- Round key on the deck of a robot vacuum cleaner; two in each robot, so 100,000 a year.
- Datum: top of a tactile switch's plunger at rest, 3.4 mm across, on the key's axis.
- The plunger travels 0.3 mm down at about 2 N. A careless finger may push with 30 N.
- The deck lies over it: underside at 2.0 mm, top at 4.5 mm, with a round hole of 19.2 mm. The key must not fall out, even with the robot upside down.
- The deck's height varies from robot to robot by a few tenths. This must never hold the switch down.
- Screw heads on the switch's board reach up to 2.5 mm below the datum.
- It should sit nearly flush, and a finger should find it without looking. Skin grease and damp cloths.

With only 0.3 mm of travel, tolerance is the real problem. I let the key ride loose on the switch and trap it under the deck: its flange, 21 mm across, stays 0.4 mm below the deck's underside. The deck may sit that much low before it presses the switch, and the flange still cannot pass the 19.2 mm hole.

The key is 18.6 mm across, with 0.3 mm of play all round. Its rim lies 0.2 mm under the deck's surface, and the middle is dished by another 0.6 mm for the finger to find.

Below, it is hollow, with walls of about 1.5 to 1.9 mm. A stem of 3 mm meets the plunger; 30 N on 7 mm² is 4 MPa.

It is moulded in PC, which is tough enough for hard pushes. The gate sits on the flange's edge, where the deck hides it.

The model, in OpenSCAD:

```openscad
// Button. It rides on its switch; the flange stays 0.4 clear of the deck, so that a deck less than 0.4 low cannot hold the switch down.
// The key's axis is z, and the top of the switch's plunger at rest lies at z = 77.5.

$fn = 96;

WALL = 2.5;
DECK_Z = 82;
BUTTON_D = 18.6;
BUTTON_PLAY = 0.4;
KEY_Z = 72;
KEY_T = 1.2;

under = DECK_Z - WALL - BUTTON_PLAY;
r = BUTTON_D / 2;

// The points of an arc of the given radius from a to b, turning left.
function arc(a, b, radius, n = 16) =
    let (
        d = b - a,
        l = norm(d),
        c = (a + b) / 2 + [-d.y, d.x] / l * sqrt(radius * radius - l * l / 4),
        start = atan2(a.y - c.y, a.x - c.x),
        end = atan2(b.y - c.y, b.x - c.x)
    )
    [
        a,
        for (i = [1 : n - 1])
            let (t = start + (end - start) * i / n)
            c + radius * [cos(t), sin(t)],
        b
    ];

module button() {
    rotate_extrude()
        polygon(concat(
            arc([0, DECK_Z - 0.8], [r - 1.2, DECK_Z - 0.2], 55),
            [
                [r - 0.4, DECK_Z - 0.2],
                [r, DECK_Z - 0.6],
                [r, under],
                [r + 1.2, under],
                [r + 1.2, under - 1.2],
                [r - 1.4, under - 1.2],
                [r - 1.5, under + 0.8],
                [1.6, under + 0.4],
                [1.5, KEY_Z + KEY_T + 4.3],
                [0, KEY_Z + KEY_T + 4.3]
            ]
        ));
}

button();
```
